Fingers must not reach the pinion under a robot's carriage. Design the plate that closes each end of the gap. It also takes the blow of the end-of-travel shock absorber.

Heights are from the beam's top, widths from its middle. The carriage deck's end face spans heights 35 to 55 mm, with M4 threads at ±30 mm, height 45. The rack runs through the plate's plane: it spans -16 to +8 mm and reaches height 29. Its pad spans -20 to +10 mm, up to height 8. Rail pads begin at ±55 mm. Guide blocks stand close behind, with inner faces at ±48 mm. The pinion's teeth begin 119 mm behind the deck's end face.

The absorber's 18 mm cap, with a flat face 13 mm across, strikes at width 0, height 42. It stops 34 J in 15 mm. Quantity: 600 a year.

Both jobs suit a flat plate screwed to the deck's end: 2.28 mm DC01, laser-cut and painted black.

The outline follows what passes through it. It spans ±53 mm, 2 mm inside the rail pads and 5 mm past the guide blocks' inner faces. The lower edge runs 4 mm above the beam. A notch from -23 to +13 mm, up to height 31, clears the rack's pad by 3 mm on each side and the rack's top by 2 mm. These gaps are too small for a finger. Beside the rack, above its pad, the notch leaves more: 5 mm at the teeth and 7 mm at the back. A fingertip enters there, but the pinion is 119 mm away, and ISO 13857 asks for 20 mm behind a slot 6 to 8 mm wide.

The absorber's mean force is 34 J / 0.015 m = 2.3 kN. The cap's flat face meets the plate above the notch, with the deck behind it, so the sheet is squeezed and hardly bent: 2,300 N over 133 mm² is 17 MPa. Two M4 screws only hold the plate in place.

The model, in FreeCAD:

```python
"""End guard. x runs along the beam from the carriage's middle, y is the width from the beam's middle, and the beam's top is z = 420."""

import math
import FreeCAD as App
import Part
from FreeCAD import Vector

LEFT = Vector(-1, 0, 0)


def both(half, middle=0):
    return (middle - half, middle + half)


def mid(span):
    return (span[0] + span[1]) / 2


CLEARANCE = {3: 3.4, 4: 4.5, 5: 5.5, 6: 6.6, 8: 9, 12: 13.5}
STOUT = 2.28
DECK_Z = (455, 475)
DECK_HALF = 143
GUARD_OUTLINE = [(-53, 424, 3), (-23, 424, 3), (-23, 451, 2), (13, 451, 2), (13, 424, 3), (53, 424, 3), (53, 474, 3), (-53, 474, 3)]  # guards keep fingers from the pinion, and strike the absorbers
GUARD_BOLTS = [Vector(DECK_HALF + STOUT, y, mid(DECK_Z)) for y in both(30)]  # seats of the M4 x 8 button screws


def outline(loop, x):
    """A face across x from square corners (y, z, radius)."""
    points = [Vector(x, y, z) for y, z, radius in loop]
    arcs = []
    for i, corner in enumerate(points):
        radius = loop[i][2]
        back = (points[i - 1] - corner).normalize()
        ahead = (points(i + 1) if callable(points) else points[(i + 1) % len(points)]) - corner
        ahead.normalize()
        middle = corner + (back + ahead) * (radius * (1 - math.sqrt(0.5)))
        arcs.append((corner + back * radius, middle, corner + ahead * radius))
    edges = []
    for i, (start, middle, end) in enumerate(arcs):
        edges.append(Part.Arc(start, middle, end).toShape())
        edges.append(Part.LineSegment(end, arcs[(i + 1) % len(arcs)][0]).toShape())
    return Part.Face(Part.Wire(edges))


def make_end_guard():
    guard = outline(GUARD_OUTLINE, DECK_HALF).extrude(Vector(STOUT, 0, 0))
    holes = [Part.makeCylinder(CLEARANCE[4] / 2, STOUT, seat, LEFT) for seat in GUARD_BOLTS]
    return guard.cut(holes)


result = make_end_guard()
Part.show(result)
```
